An optical encoder's glass disc has to turn with a motor shaft. This piece joins the two. Datum: the motor's mounting face, z rearward.
- Shaft tail: 7.99, ending at z 64.2, with an M3 thread in its end.
- Rear bearing: inner-ring face at z 57.5, 10 bore, 15.1 outside. It must be clamped from behind.
- Fixed encoder base: 15 hole, z 61 to 62.5.
- Glass disc: 36 outside, 14 bore, 1 thick, front face at z 66.7. It is centred by camera within 0.003 and then fixed; heat must not strain it. Its windows start at 17 diameter, and light must reach them from the front.
- Fixed LED in front of the disc: from 7.9 off the axis outward, body up to z 64.7, domed lens 7.4 wide, its top at z 66 and 11.7 off the axis.
- Turn-counting magnet: ring 12 × 6 × 2, front face at z 66.7. A screw head 5.7 wide sits inside it.
- Circuit board above, from z 70.
- Up to 6,000 rpm, warm motor, 200,000 a year.

The disc must run true and must not crack when the hub warms. The hub is turned from 6061-T6 bar, which is light, quick to cut and does not disturb the magnet's field.

Its 13 mm nose clears the base's hole by 1 mm all round and presses on the bearing's inner ring. The 2 mm web inside starts at z 64.7, clear of the shaft's end, so the screw's force goes into the bearing.

The disc lies on a narrow land at z 66.7. Outside it the 16.8 flange steps down by 0.15, which sets the thickness of an elastic bond. The flange ends 0.1 short of the windows all round, and its front, at z 65.7, clears the lens's dome by 0.6. The rim inside the disc is 13.8, so 0.1 stays free all round. That is room to centre the disc, and far more than the 0.012 by which aluminium outgrows glass over 60 °C. A 12.2 pocket in the rim takes the magnet, with the screw head in its middle.

CAD program (CadQuery, mm):

```python
"""Disc hub."""

import cadquery as cq

M3_CLEAR = 3.4
REAR_BEARING = (10, 15.1, 15.7, 26, 8)  # 6000
REAR_BEARING_Z = 49.5
REAR_SEAT_Z = REAR_BEARING_Z + REAR_BEARING[4]  # rear face of the bearing's inner ring, on which the nose presses
TAIL_D = 8
DISC_BORE = 14
DISC_Z = 66.7
DISC_PLAY, DISC_LAND_D, DISC_BOND = 0.1, 14.8, 0.15  # the bore stays dry, free to be centred and for the hub to grow; a thick elastic bond holds the face
HUB_NOSE_D, HUB_FLANGE_D, HUB_FLANGE_T, HUB_WEB, HUB_RIM_H = 13, 16.8, 1, 2, 1.5
TURN_MAGNET = (12, 6, 2)


def hub_outline():
    """The outside: the nose that clamps the bearing, the flange with its step for the bond and its land for the disc, and the rim."""
    nose, flange, land, rim, top = HUB_NOSE_D / 2, HUB_FLANGE_D / 2, DISC_LAND_D / 2, DISC_BORE / 2 - DISC_PLAY, DISC_Z + HUB_RIM_H
    return [(nose - 0.3, REAR_SEAT_Z), (nose, REAR_SEAT_Z + 0.3), (nose, DISC_Z - HUB_FLANGE_T), (flange, DISC_Z - HUB_FLANGE_T), (flange, DISC_Z - DISC_BOND),
            (land + 0.2, DISC_Z - DISC_BOND), (land, DISC_Z), (rim, DISC_Z), (rim, top - 0.3), (rim - 0.3, top)]


pocket, top, web = TURN_MAGNET[0] / 2 + 0.1, DISC_Z + HUB_RIM_H, DISC_Z - HUB_WEB
hub = (
    cq.Workplane("XZ")
    .polyline([*hub_outline(), (pocket, top), (pocket, DISC_Z), (M3_CLEAR / 2, DISC_Z), (M3_CLEAR / 2, web), (TAIL_D / 2, web),
               (TAIL_D / 2, REAR_SEAT_Z + 0.3), (TAIL_D / 2 + 0.3, REAR_SEAT_Z)])
    .close()
    .revolve(360, (0, 0, 0), (0, 1, 0))
)

result = hub
```
